This is the top right rail of a welded machine cabinet. An arm welded to its outer side carries a loading shuttle, and three motor and sensor leads come through that arm into the cabinet.

Requirements:
- Fit between two 40 mm square corner posts, 620 mm apart, under a 10 mm deck. Stay within the posts' width.
- The arm is 100 mm wide, centred 74 mm behind the front post's rear face.
- Leads pass at that same centre, 18 mm below the deck's underside. They run in a flanged nylon bush, 24 mm across and 42 mm long under its flange, pressed in from the cabinet side.
- An operator leaning on the shuttle makes the arm's lower edge push inward with 3.6 kN.
- Output is 60 a year.

The rail has to carry the arm's push and let the leads through at the same place. I take 40 x 40 x 2.5 mm S235 tube, sawn to 620 mm. It is flush with the posts and lets the 42 mm bush reach through both walls.

One 24 mm hole is drilled straight through, 74 mm from the front end and 2 mm above the tube's middle. It stays within the flat of the wall, clear of the corner radii.

The holes lie where the bending is greatest. The moment is 3,600 x 74 x 546 / 620 = 235 N m. With both holes taken out, the section modulus is about 2,100 mm³, which gives 112 MPa against a yield of 235 MPa. That leaves the stock wall sufficient without a doubler.

CAD program (CadQuery, mm):

```python
"""Outrigger side tube."""

import cadquery as cq

GROMMET_HOLE = 24
DECK_Z = 1120
DEPTH = 700
TUBE = 40
TUBE_WALL = 2.5
TUBE_R = 4
DECK_BOTTOM = DECK_Z - 10
UPPER_SIDE_TUBE_DEPTH = DEPTH - 2 * TUBE
UPPER_SIDE_TUBE_AT = (DEPTH / 2, DECK_BOTTOM - TUBE / 2)  # y, z in the machine's frame
OUTRIGGER_Y = 64 + 100 / 2
OUTRIGGER_OUTLET = (OUTRIGGER_Y, DECK_Z - 28)  # y, z in the machine's frame


def rounded_bar(width, height, depth, radius):
    return cq.Workplane("XY").box(width, depth, height).edges("|Y").fillet(radius)


def make_upper_side_tube(wall=TUBE_WALL, radius=TUBE_R):
    inner = TUBE - 2 * wall
    return rounded_bar(TUBE, TUBE, UPPER_SIDE_TUBE_DEPTH, radius).cut(
        rounded_bar(inner, inner, UPPER_SIDE_TUBE_DEPTH, radius - wall)
    )


outlet = (
    cq.Workplane("YZ", origin=(-TUBE / 2, 0, 0))
    .center(OUTRIGGER_OUTLET[0] - UPPER_SIDE_TUBE_AT[0], OUTRIGGER_OUTLET[1] - UPPER_SIDE_TUBE_AT[1])
    .circle(GROMMET_HOLE / 2)
    .extrude(TUBE)
)

result = make_upper_side_tube().cut(outlet)
```
